The fastest wheel in a servo's gear train takes the motor's drive and passes it to a small pinion fixed in its middle.

It is driven at 9.45 mm centres by a 10-tooth pinion, module 0.3, 20 degrees, profile shift +0.3, at a ratio of 5.3. It turns at 3,230 rpm and passes on 0.05 N m at stall, in both directions.

The pinion in its middle is brass with 12 teeth, module 0.3, shift +0.3. Its lower end is a stub 1.3 mm long on which the teeth are cut down to 3.7 mm across; above that they are full height. The stub must hold without slipping, and its 2 mm bore must not close up.

Heights from the stub's lower end: a plastic boss at -0.1 mm, the next wheel's underside at 1.8 mm. The output shaft's surface passes 8.5 mm from the axis. 200,000 a year, greased.

The ratio gives 53 teeth at module 0.3. With a profile shift of -0.3, which balances the pinion's, the wheel is 16.32 mm over the tips and clears the output shaft by 0.34 mm.

At stall its teeth see only about 7 N, so a brass disc 1.2 mm thick is enough. It leaves 0.5 mm to the wheel above.

A plain press fit strong enough for the torque would squeeze the pinion's bore. So I broach the hole to the shape of the stub's twelve teeth and let them carry the torque. The press is then only 0.015 mm on tips and flanks. A 3.3 mm pilot hole clears the stub's root fillets, and a 120 degree countersink on the entry side guides it in.

The blank is turned from C360 bar, broached and hobbed. The rim has 0.1 mm chamfers, and each tooth is thinned by 0.03 mm for play.

CAD program (build123d, mm):

```python
"""First wheel. Its underside lies on z = 0, which is 0.1 above the stub's lower end; the stub goes in from the top."""

import math
from collections import namedtuple
from build123d import *

GEAR_CHAMFER = 0.1
Teeth = namedtuple("Teeth", "module count shift face thinning chamfer", defaults=[GEAR_CHAMFER])
PRESSURE_ANGLE, SHIFT = 20, 0.3
FAST = 0.03
WHEEL_1 = Teeth(0.3, 53, -SHIFT, 1.2, FAST)
PINION_1 = Teeth(0.3, 12, SHIFT, 2.5, FAST, 0.4)  # 0.4 is the chamfer at its top end
PROUD = 0.1  # a thrust face, above what surrounds it
STUB_PRESS = 0.015  # the stub's teeth carry the torque, so the press is light and leaves the pinion's bore free on its pin
Stub = namedtuple("Stub", "d pilot_d length tip_press flank_press", defaults=[STUB_PRESS, STUB_PRESS])
STUB_1 = Stub(3.7, 3.3, WHEEL_1.face + PROUD)
STUB_MOUTH, STUB_MOUTH_ANGLE = 0.2, 120


def tip_d(teeth):
    return teeth.module * (teeth.count + 2 + 2 * teeth.shift)


def root_d(teeth):
    return teeth.module * (teeth.count - 2.5 + 2 * teeth.shift)


def polar(radius, angle):
    return radius * math.cos(angle), radius * math.sin(angle)


def half_tooth(teeth, radius):
    """Half the angle that an involute tooth takes at that radius."""
    alpha, pitch_r = math.radians(PRESSURE_ANGLE), teeth.module * teeth.count / 2
    thickness = teeth.module * (math.pi / 2 + 2 * teeth.shift * math.tan(alpha)) - teeth.thinning
    roll = math.acos(min(pitch_r * math.cos(alpha) / radius, 1))
    return thickness / 2 / pitch_r + (math.tan(alpha) - alpha) - (math.tan(roll) - roll)


def tooth_gaps(teeth):
    """The gaps that the hob cuts; a tooth stands on +x."""
    root, tip = root_d(teeth) / 2, tip_d(teeth) / 2 + 0.02
    base = teeth.module * teeth.count / 2 * math.cos(math.radians(PRESSURE_ANGLE))
    start, pitch = max(root, base), 2 * math.pi / teeth.count
    radii = (start, (start + tip) / 2, tip)
    with BuildSketch(mode=Mode.PRIVATE) as gap:
        with BuildLine():
            left = [polar(r, half_tooth(teeth, r)) for r in (root, *radii)]
            right = [polar(r, pitch - half_tooth(teeth, r)) for r in (root, *radii)]
            for flank in (left, right):
                ThreePointArc(*flank[1:])
                if start > root:
                    Line(*flank[:2])
            ThreePointArc(left[0], polar(root, pitch / 2), right[0])
            Polyline(left[-1], polar(tip + teeth.module, pitch / 2), right[-1])
        make_face()
    return Sketch([gap.face().rotate(Axis.Z, math.degrees(k * pitch)) for k in range(teeth.count)])


def stub_outline(pinion, stub, past=0, steps=4):
    """The broached hole that takes a pinion's stub; it follows the flanks and the round tips of its teeth."""
    inner, outer = stub.pilot_d / 2 - 0.02, (stub.d - stub.tip_press) / 2 + past
    radii, pitch = [inner + (outer - inner) * k / steps for k in range(steps + 1)], 2 * math.pi / pinion.count
    side = [(r, half_tooth(pinion, r) - stub.flank_press / 2 / r) for r in radii]
    tip = [(outer, side[-1][1] * (2 * k / steps - 1)) for k in range(1, steps)]
    return [polar(r, k * pitch + a) for k in range(pinion.count) for r, a in [(r, -a) for r, a in side] + tip + side[::-1]]


def section(points, y=0):
    """Half a round piece's section, as (radius, z), beside the upright axis at y."""
    with BuildSketch(Plane.XZ.offset(-y), mode=Mode.PRIVATE) as half:
        Polygon(*points, align=None)
    return half.sketch


def disc_blank(teeth):
    """Section of a plain wheel's rim."""
    c, tip_r = GEAR_CHAMFER, tip_d(teeth) / 2
    return [(tip_r - c, 0), (tip_r, c), (tip_r, teeth.face - c), (tip_r - c, teeth.face)]


wheel = WHEEL_1
blank = [(0, 0), *disc_blank(WHEEL_1), (0, WHEEL_1.face)]
pinion = PINION_1
stub = STUB_1

height = max(z for r, z in blank)
with BuildPart() as gear:
    revolve(section(blank), Axis.Z)
    with Locations((0, 0, height)):
        CounterSinkHole(stub.pilot_d / 2, stub.d / 2 + STUB_MOUTH, height, STUB_MOUTH_ANGLE)
    with BuildSketch():
        Polygon(*stub_outline(pinion, stub, STUB_PRESS), align=None)
        Circle((stub.d - stub.tip_press) / 2, mode=Mode.INTERSECT)
    extrude(amount=height, mode=Mode.SUBTRACT)
    extrude(tooth_gaps(wheel), wheel.face, dir=(0, 0, 1), mode=Mode.SUBTRACT)

result = gear.part
```
